For a child's pencil sharpener with a 22° point, 200,000 a year, we need the cutter that lies on a flat seat along the cone, tilted 11° to the pencil's axis, and is held by one 2 mm screw. Measured on that seat from the line directly over the pencil's axis, where the edge belongs, there is 6.5 mm of width, with the screw 4.0 mm from the line and midway along the 23.3 mm of length; the cone's side is 21.2 mm long from full pencil to point. A 20 N push on the pencil wedges it against cone and cutter together with 20 / sin 11° = 105 N in all, and the cutter must shave wood and graphite cleanly.

The cutter has to hold a keen edge on wood and graphite, so it is hardened tool steel O1. At this volume it is pierced and blanked from 0.6 mm strip, then hardened, and the bevel is ground last so that hardening can't spoil the edge.

It is 23 mm long. That covers the whole 21.2 mm side of the cone with a little over at both ends, and still drops into the 23.3 mm seat. The width of 6.3 mm leaves 0.2 mm at the back.

One long edge is bevelled at 22° from the top face only. The underside stays flat, so it lies on the seat and the edge is exactly in the seat's plane. The bevel takes up 1.5 mm of the width. The screw hole is 2.2 mm, centred 4.0 mm behind the edge, which leaves 1.4 mm of full-thickness steel between hole and bevel and 1.2 mm behind the hole.

The part in CadQuery (millimetres):

```python
"""Blade."""

from math import radians, tan
import cadquery as cq

SCREW_D = 2.0
BLADE_LONG, BLADE_WIDE, BLADE_THICK, BEVEL = 23.0, 6.3, 0.6, 22
BLADE_HOLE = 4.0


def make_blade():
    return (
        cq.Workplane("XZ")
        .polyline([
            (0, 0),
            (BLADE_WIDE, 0),
            (BLADE_WIDE, BLADE_THICK),
            (BLADE_THICK / tan(radians(BEVEL)), BLADE_THICK),
        ])
        .close()
        .extrude(-BLADE_LONG)
        .copyWorkplane(cq.Workplane("XY", origin=(BLADE_HOLE, BLADE_LONG / 2, BLADE_THICK)))
        .hole(SCREW_D + 0.2)
    )


result = make_blade()
```
